The legs of a long pouch conveyor stand in pairs, 1,210 mm apart along the belt, and each pair is joined by a cross tie of 40 mm square tube. A lengthwise member has to connect neighbouring ties at their middles, to keep the leg pairs upright and evenly spaced. The ties' axes are 220 mm above the floor, and their facing sides are 1,170 mm apart. At this height people will step on it, so allow 1,000 N at mid-length. Floors and stands are wiped down, and 480 pieces are needed a year.

A foot on the middle is the worst load: 1,000 N x 1,170 mm / 4 = 293 N m, taking the ends as free to turn. Square tube of 40 x 40 x 2 mm has a section modulus of about 3,470 mm³ with its rounded corners, so it sees 84 MPa and bends about 2.4 mm. A 304 tube stays well inside its yield and needs no paint.

The section matches the ties, so top and bottom faces lie flush and the weld can run round the whole end. Both ends are sawn square at 1,170 mm, which makes the piece its own gauge for the leg spacing. Welding closes both ends against water and dirt. There are no holes and no end plates; the saw is the only machine it needs.

The part in FreeCAD (millimetres):

```python
"""Long brace."""

import FreeCAD as App
import Part
from FreeCAD import Vector

TUBE_R = 4  # corner radius of box tube
LIGHT_WALL = 2
BRACE = 40
LEG_X = [-1065 - 1210 * k for k in range(3)]


def rounded_bar(length, w, r):
    """Square bar from the origin along X, with its long edges rounded."""
    bar = Part.makeBox(length, w, w, Vector(0, -w / 2, -w / 2))
    long_edges = [e for e in bar.Edges if abs(e.CenterOfMass.x - length / 2) < 0.01]
    return bar.makeFillet(r, long_edges)


def tube(length, w, wall):
    """Box tube from the origin along X."""
    outer = rounded_bar(length, w, TUBE_R)
    inner = rounded_bar(length, w - 2 * wall, TUBE_R - wall)
    return outer.cut(inner)


length = LEG_X[0] - LEG_X[1] - BRACE
size = BRACE

result = tube(length, size, wall=LIGHT_WALL)
Part.show(result)
```
